We need the underside cover for one rear arm of a toy quadcopter, 200,000 a year. Datum in mm: rotor axis x 0, y 0; arm's lower rim z 0; the hinge is at (-70,5.5).

The arm is an open channel 11 wide with 0.9 walls, ending in a 19 mm round pod. Its rim rises to z 3.5 between x -48 and -54. From x -48 to the hinge's eye, which is 9 across, its walls are 1.5 thick. An 18 mm round band centred at (1.6,0) carries the pod's rim out to x 10.6. Inside lies a 7 mm motor, axis z 5.9, from x -9 to -29. The arm has half saddles for it at x -9.65 and -26.6; you supply the other halves. The motor sheds about 1.2 W in hover and 2.4 W at full throttle.

You also hold the rotor's lower bush, 4 across, from z 1.85 to 3.85; the gear pushes the shaft sideways with up to 1.8 N near z 7.3. Screws of 1.4 enter bosses at (-5,±6.4) and (5,6.4), ending at z 0, and at x -53.3 and -34.5, ending at z 6.15 and 3.95. Pegs of 1.5 stand at (-10.8,±5.9). Clumsy landings mustn't strike the screw heads.

The cover does three jobs: it closes the arm, clamps the motor and carries a bearing. All of them can be moulded into one ABS piece with a 1.05 mm floor.

Two ribs with 6.94 mm round seats complete the saddles. As the screws draw the cover up, they squeeze the 7 mm can by 0.06 mm, so it can't shift in its mesh. The bush presses into a 3.96 mm seat in a boss on the pod's floor.

A rim inside the pod and two ears round the pegs locate the cover before any screw goes in. The strip along the arm fits between the walls with 0.15 mm a side, follows the rising rim and stops short of the hinge. At x -47.8 it narrows to pass the thicker walls with 0.2 mm a side, and its shoulders there stand 0.2 mm clear of the ends of those walls. Shoulders at x -48 would meet them with no gap, and the ears leave only 0.05 mm of play, so a strip moulded slightly long wouldn't seat. Four slots, 2.4 mm wide, let the motor's heat out.

A hollow foot reaches 2.5 mm below the floor. The screw heads stand out only 1.2 mm, so the foot touches first.

The model, in FreeCAD:

```python
"""Rear cover A."""

import math
import FreeCAD as App
import Part
from FreeCAD import Vector

THIN_WALL = 0.9
COVER_WALL = 1.05
DRAFT = 1.0
PLAY = 0.2  # running clearance of moulded pieces
GRIP = 0.04
CRUSH = 0.06
SMALL_CLEAR = 1.6
ARM_L, CRANK, CRANK_ANGLE = 70, 5.5, 33
ARM_W, ARM_H, ROOT_R, ROOT_Z, ROOT_TOP = 11, 11.8, 5, 3.5, 10
RAMP = (-54, -48)
POD_R = 9.5
POD_FLOOR = COVER_WALL
BAND_R = 9
BAND_X = 1.6
PEG_X = -10.8
PEG_Y = 5.9
PEG_D = 1.5
EAR_D = 3.6
EAR_H = 2.6
VENT_ROW = 2.1
ARM_SCREWS = [(-53.3, 5.1), (-34.5, 2.9)]  # x, height of the head's seat
POD_SCREWS = [(-5, 6.4), (-5, -6.4), (5, 6.4)]  # the first two draw the saddles shut on the motor's nose
EYE_R = 4.5
ROOT_WALL = 1.5
FRONT_PIVOT = (21.8, -17, 29)
LEG_X, LEG_TOP, LEG_TIP, REAR_FOOT = 5.8, (6.4, 10), (4, 6.6), 2.5
MOTOR_D = 7
MOTOR_Z = 5.9
SADDLES = [(-9.65, 1.3), (-26.6, 1)]  # x, thickness
COVER_VENTS, COVER_VENT_W = [(-18.4, 13), (-42.5, 9)], 2.4
BUSH_D = 4
BUSH_L = 2
LOWER_BUSH_Z = 1.85


def tan(degrees):
    return math.tan(math.radians(degrees))


def polar(r, degrees, centre=(0, 0)):
    return centre[0] + r * math.cos(math.radians(degrees)), centre[1] + r * math.sin(math.radians(degrees))


def oblong(x0, x1, y0, y1, r=0):
    return [(x0, y0, r), (x1, y0, r), (x1, y1, r), (x0, y1, r)]


def inset(points, by):
    """A counter-clockwise outline moved inward, with concentric corners."""
    moved = []
    for a, b, c in zip([points[-1], *points], points, [*points[1:], points[0]]):
        u = Vector(b[0] - a[0], b[1] - a[1], 0).normalize()
        v = Vector(c[0] - b[0], c[1] - b[1], 0).normalize()
        shift = Vector(-u.y - v.y, u.x + v.x, 0) * (by / (1 + u.dot(v)))
        r = max(b[2] - math.copysign(1, u.cross(v).z) * by, 0.2) if len(b) > 2 and b[2] else 0
        moved.append((b[0] + shift.x, b[1] + shift.y, r))
    return moved


def outline(points, height=0):
    """A closed wire through (x, y) or (x, y, corner radius)."""
    corners = []
    for a, b, c in zip([points[-1], *points], points, [*points[1:], points[0]]):
        here = Vector(b[0], b[1], height)
        r = b[2] if len(b) > 2 else 0
        if r:
            u = (Vector(a[0], a[1], height) - here).normalize()
            v = (Vector(c[0], c[1], height) - here).normalize()
            half = u.getAngle(v) / 2
            middle = (u + v).normalize()
            corners.append([here + u * (r / math.tan(half)), here + middle * (r / math.sin(half) - r), here + v * (r / math.tan(half))])
        else:
            corners.append([here])
    edges = []
    for corner, following in zip(corners, [*corners[1:], corners[0]]):
        if len(corner) > 1:
            edges.append(Part.Arc(*corner).toShape())
        if (following[0] - corner[-1]).Length > 1e-6:
            edges.append(Part.LineSegment(corner[-1], following[0]).toShape())
    return Part.Wire(edges)


def stack(levels):
    """A loft through (height, outline) levels."""
    return Part.makeLoft([outline(points, height) for height, points in levels], True, True)


def prism(points, start, end, draft=0):
    """An outline extruded from start to end, narrowing by the draft."""
    if draft:
        return stack([(start, points), (end, inset(points, abs(end - start) * tan(draft)))])
    return Part.Face(outline(points, start)).extrude(Vector(0, 0, end - start))


def block(x0, x1, y0, y1, z0, z1, draft=0):
    return prism(oblong(min(x0, x1), max(x0, x1), min(y0, y1), max(y0, y1)), z0, z1, draft)


def peg(x, y, d, start, end, draft=0):
    """A round boss or hole of diameter d at start, narrowing by the draft."""
    base, way = Vector(x, y, start), Vector(0, 0, math.copysign(1, end - start))
    length = abs(end - start)
    if draft:
        return Part.makeCone(d / 2, d / 2 - length * tan(draft), length, base, way)
    return Part.makeCylinder(d / 2, length, base, way)


def turned(profile):
    """A profile of (radius, height) revolved about the z axis."""
    points = [Vector(r, 0, z) for r, z in profile]
    return Part.Face(Part.makePolygon([*points, points[0]])).revolve(Vector(0, 0, 0), Vector(0, 0, 1), 360)


def pilot(d, mouth, end, lead=0.3):
    """A cored hole with a lead-in chamfer at its mouth."""
    way, r = math.copysign(1, end - mouth), d / 2
    return turned([(0, mouth), (r + lead, mouth), (r, mouth + way * lead), (r, end), (0, end)])


def arm_plan():
    """The beam with its cranked root and its flare into the pod, counter-clockwise from the root's outer corner."""
    half, pivot, slant = ARM_W / 2, (-ARM_L, CRANK), math.radians(CRANK_ANGLE)
    end = polar(ROOT_R, 180 - CRANK_ANGLE, pivot)
    bend = lambda side: -ARM_L + (side * ROOT_R - (side * half - CRANK) * math.cos(slant)) / math.sin(slant)
    return [(*polar(ROOT_R, 270 - CRANK_ANGLE, end), ROOT_R - 0.1), (bend(-1), -half, 8), (-9.5, -half, 8), (-4, -half - 1.6), (-4, half + 1.6), (-9.5, half, 8), (bend(1), half, 4), (*polar(ROOT_R, 90 - CRANK_ANGLE, end), ROOT_R - 0.1)]


def arm_underside(lift=0.0, depth=40):
    """All that lies below the arm's lower rim, raised by lift."""
    profile = [(-95, -depth), (30, -depth), (30, lift), (RAMP[1] + lift * 0.3, lift), (RAMP[0] + lift * 0.3, ROOT_Z + lift), (-95, ROOT_Z + lift)]
    points = [Vector(x, -30, z) for x, z in profile]
    return Part.Face(Part.makePolygon([*points, points[0]])).extrude(Vector(0, 60, 0))


def saddle(x, thick, base, top, seat=MOTOR_D - CRUSH, half=ARM_W / 2):
    """A rib across the arm with a round seat for the motor."""
    rib = block(x - thick / 2 - 0.04, x + thick / 2 + 0.04, -half, half, base, top, 0.5)
    return rib.cut(Part.makeCylinder(seat / 2, 2, Vector(x - 1, 0, MOTOR_Z), Vector(1, 0, 0)))


def root_doublers(gap=0.0):
    """The thickened side walls between the hinge eye and the beam, grown by gap inward and at their ends at x -48."""
    walls = block(-ARM_L - 1, RAMP[1] + gap, -10, 15, -1, ARM_H + 1, 0.5)
    return walls.cut([prism(inset(arm_plan(), ROOT_WALL - 0.05 + gap), -2, ARM_H + 2, 0.5), block(-90, -ARM_L + 1, CRANK - 1, 20, -5, 20)])


def leg(length, w):
    share = length / (FRONT_PIVOT[2] - POD_FLOOR)
    tip = [a + (b - a) * max(share, 0.4) for a, b in zip(LEG_TOP, LEG_TIP)]
    section = lambda x, deep, wide: inset(oblong(x - deep / 2, x + deep / 2, -wide / 2, wide / 2, deep / 2 - 0.3), w)
    return stack([(-POD_FLOOR - length + w * 1.1, section(LEG_X + 0.5 * share, *tip)), (-POD_FLOOR + 0.9 + w, section(LEG_X, *LEG_TOP))])


def arm_cover(leg_length):
    # the strip between the arm's walls, with outlets for the motor's cooling air
    cover = prism(inset(arm_plan(), THIN_WALL + 0.15), 0, ROOT_Z + COVER_WALL)
    cover = cover.common(arm_underside(COVER_WALL))
    cover = cover.cut([arm_underside(), block(PEG_X + 1, 5, -10, 10, -1, 5), root_doublers(0.2), peg(-ARM_L, CRANK, 2 * EYE_R + 2, 0, ROOT_TOP)])
    cover = cover.cut([block(x - length / 2, x + length / 2, y - COVER_VENT_W / 2, y + COVER_VENT_W / 2, -1, 2) for x, length in COVER_VENTS for y in (VENT_ROW, -VENT_ROW)])
    # pod floor with its locating rim, and the two ears that locate on the shell's pegs
    cover = cover.fuse([peg(0, 0, 2 * POD_R, 0, -POD_FLOOR, 4), peg(BAND_X, 0, 2 * BAND_R, 0, -POD_FLOOR, 4), block(PEG_X - 1.5, -7, -PEG_Y, PEG_Y, 0, -POD_FLOOR)]).removeSplitter()
    rim = POD_R - THIN_WALL - 0.1
    ring = turned([(rim - 1.1, 0), (rim, 0), (rim - 0.05, 0.7), (rim - 0.3, 1), (rim - 1.05, 1)])
    cover = cover.fuse(ring.common(block(-2.8, 2.6, -10, 10, -1, 3)).Solids).removeSplitter()
    for side in (1, -1):
        cover = cover.fuse(peg(PEG_X, side * PEG_Y, EAR_D, 0, -POD_FLOOR, 4)).removeSplitter()
        ear = peg(PEG_X, side * PEG_Y, EAR_D, 0, EAR_H, DRAFT)
        ear = ear.cut([peg(PEG_X, side * PEG_Y, PEG_D + PLAY / 2, 0, 3), block(PEG_X - 3, PEG_X + 3, 0, side * (ARM_W / 2 + 0.35), 0, 3)])
        cover = cover.fuse(ear).removeSplitter()
    cover = cover.fuse(leg(leg_length, 0)).removeSplitter()
    cover = cover.cut(leg(leg_length, COVER_WALL))
    # bush seat, the lower halves of both motor saddles, and screw seats
    cover = cover.fuse(peg(0, 0, BUSH_D + 2, LOWER_BUSH_Z + BUSH_L, -0.5, -DRAFT)).removeSplitter()
    cover = cover.cut([pilot(BUSH_D - GRIP, LOWER_BUSH_Z + BUSH_L, LOWER_BUSH_Z), peg(0, 0, 2.8, LOWER_BUSH_Z + 0.5, 0)])
    cover = cover.fuse([saddle(x, thick, base, MOTOR_Z - 1, half=ARM_W / 2 - THIN_WALL - 0.2) for (x, thick), base in zip(SADDLES, (-0.5, 0.5))]).removeSplitter()
    cover = cover.cut([peg(x, y, SMALL_CLEAR, -POD_FLOOR, 1) for x, y in POD_SCREWS])
    for x, seat in ARM_SCREWS:
        cover = cover.fuse(peg(x, 0, 5.2, seat + COVER_WALL, -1, -0.5).cut(arm_underside(COVER_WALL / 2))).removeSplitter()
        cover = cover.cut([peg(x, 0, 3, seat, -1, -0.5), peg(x, 0, SMALL_CLEAR, seat - 1, seat + 2)])
    return cover.removeSplitter()


result = arm_cover(REAR_FOOT)
Part.show(result)
```
